Below a quadcopter, this plate floats on four rubber dampers and carries the complete camera gimbal.

Measured from the pan axis, x aft, y right, in mm:
- Damper necks, 7 in diameter and grooved for 2 mm sheet: (±45, ±35).
- Pan motor underneath: 25 diameter, with a 10 × 0.8 pilot, a 7 mm hollow shaft, and four M2 threads on a 12 square.
- A fixed plate lies 12 above. Its four M3 screws, at (±22.5, ±22.5), have 5.7 heads and must go in and out from below with this plate in place.
- A controller, 20 × 38 × 7, lies on top. Its leads go down the hollow shaft and to the side of the motor.

Loads are 0.4 kg in flight, 36 N in a hard landing and 0.06 N m from the motor. Make 150 a year, for dry weather.

Everything on this plate has to leave a way for something else. A 10.1 mm hole centres the motor's pilot and keeps its hollow shaft open. Four 2.3 mm holes take M2 screws from above.

Four access holes of 6.5 mm let the 5.7 mm screw heads and a driver through, so the gimbal can be hung as a finished unit. The controller fits ahead of the shaft, between two of those holes, with 0.25 mm to each.

Two 16 × 8 mm slots beside the motor pass leads. A 20 × 30 mm window lies aft of it.

The middle is 90 × 70 mm, which fills the space between the damper lobes. Over the lobes the plate measures 106 × 86 mm. The dampers ask for 2 mm sheet. Phenolic laminate is light and insulates under the electronics, and it is routed in one setting.

CAD program (build123d, mm):

```python
"""Carrier plate."""

import math
from build123d import *

M2_CLEAR = 2.3
PLATE_T = 2
BOARD_SQUARE = 45
BOARD_HOLES = [(a * BOARD_SQUARE / 2, b * BOARD_SQUARE / 2) for a in (-1, 1) for b in (-1, 1)]
ACCESS_D = 6.5  # lets a driver and its screw through to the fixed plate above
DAMPER_HOLE = 7
DAMPERS = [(a * 45, b * 35) for a in (-1, 1) for b in (-1, 1)]
GM_SQUARE = 12
GM_PILOT_SEAT = (10.1, 1)
GM_HOLES = [(a * GM_SQUARE / 2, b * GM_SQUARE / 2) for a in (-1, 1) for b in (-1, 1)]


def damper_plate(length, width):
    """A rectangular middle with a lobe for each damper."""
    x, y = DAMPERS[-1]
    with BuildSketch() as outline:
        Rectangle(length, width)
        for side in (1, -1):
            SlotCenterToCenter(2 * math.hypot(x, y), 16, rotation=side * math.degrees(math.atan2(y, x)))
        fillet([v for v in outline.vertices() if abs(v.X) < length / 2 + 0.01 and abs(v.Y) < width / 2 + 0.01], 4)
        with Locations(*DAMPERS):
            Circle(DAMPER_HOLE / 2, mode=Mode.SUBTRACT)
    return outline.sketch


outline = damper_plate(90, 70)
with BuildPart() as plate:
    with BuildSketch():
        add(outline)
        Circle(GM_PILOT_SEAT[0] / 2, mode=Mode.SUBTRACT)
        with Locations(*GM_HOLES):
            Circle(M2_CLEAR / 2, mode=Mode.SUBTRACT)
        with Locations((0, 20), (0, -20)):  # cable ways
            SlotOverall(16, 8, mode=Mode.SUBTRACT)
        with Locations((27, 0)):
            RectangleRounded(20, 30, 5, mode=Mode.SUBTRACT)
        with Locations(*BOARD_HOLES):
            Circle(ACCESS_D / 2, mode=Mode.SUBTRACT)
    extrude(amount=PLATE_T)

result = plate.part
```
